This is the moving arm of a sprue picker: a straight member that slides 650 mm through a carriage and carries the hand at its lower end. Distances are from that end.

- Guides: two ball bushes for 25 mm shafts, 83 mm between centres. With the arm raised the lower one is centred at 98 mm.
- Hand: a plate with a 25 mm socket, 10 mm deep, drawn on by an M18 × 1.5 screw from below.
- Top: a conduit elbow, M18 × 1.5, thread 12 mm long.
- A 14 mm stop block clamps on, with its lower face up to 968 mm high.
- Three 4 mm tubes and a 3 mm lead pass from end to end.
- Load: 40 N m at the lower bush, arm level and run out; 2 kg of it hangs 1 m beyond.
- Oil mist, plastic dust.
- 400 a year.

Balls need a hard, round track, and the tubes need a way inside. Hollow hardened shafting gives both, so this piece is mostly bought stock, sawn to 982 mm: the stop block's highest place plus its own 14 mm.

The 15.8 mm bore costs little stiffness. The 2 kg load bends the shaft about 2.1 mm at full reach, where a solid one would give 1.8 mm but weigh 3.8 kg instead of 2.3. Stress is low: 40 N m / 1,289 mm³ = 31 MPa.

The bore is just under the core of an M18 × 1.5 thread, so both ends are tapped directly, 14 mm deep above and 18 mm below. The three tubes and the lead still pass easily.

Dust and oil call for hard chrome. The shaft is ground to 24.97 mm first, so that 0.01 mm of chrome on each side brings it to 24.99, a free fit in the bushes. The threads are masked during plating.

The part in CadQuery (millimetres):

```python
"""Guide shaft, drawn upward from its lower end.

SHAFT_TOP_Z, TIE_Z and SHAFT_END_Z count from a level 152 mm above that end.
"""

from math import radians, tan
import cadquery as cq

LEAD = 0.4
G6, CHROME = 0.01, 0.01  # shafts in ball bushes: under their size when plated (ISO 286 g6), and the hard chrome on each side
SHAFT_D, SHAFT_BORE, SHAFT_TOP_Z = 25, 15.8, 830
TIE_Z = -142
TIE_SOCKET = 10
SHAFT_SCREW_D = 18
SHAFT_SCREW_PITCH = 1.5
SHAFT_SCREW_L = 16
SHAFT_END_Z = TIE_Z - TIE_SOCKET


def tapped_hole(d, depth, pitch):
    """A blind tapped hole that enters at the origin and runs along z."""
    core = d - pitch  # diameter of the drilled hole
    deep = depth + 3 * pitch
    return (
        cq.Workplane("XZ")
        .polyline([
            (0, 0),
            (d / 2, 0),
            (d / 2, depth),
            (core / 2, depth),
            (core / 2, deep),
            (0, deep + core / 2 * tan(radians(31))),
        ])
        .close()
        .revolve(360, (0, 0), (0, 1))
    )


SHAFT_L = SHAFT_TOP_Z - SHAFT_END_Z
ELBOW_THREAD = tapped_hole(18, 14, 1.5).rotate((0, 0, 0), (1, 0, 0), 180).translate((0, 0, SHAFT_L))
SHAFT_END_THREAD = tapped_hole(SHAFT_SCREW_D, SHAFT_SCREW_L + 2, SHAFT_SCREW_PITCH)

result = (
    cq.Workplane("XY")
    .circle((SHAFT_D - G6 - 2 * CHROME) / 2)
    .extrude(SHAFT_L)
    .faces("<Z or >Z")
    .edges()
    .chamfer(LEAD)
    .faces(">Z")
    .workplane()
    .hole(SHAFT_BORE)
    .cut(ELBOW_THREAD)
    .cut(SHAFT_END_THREAD)
)
```
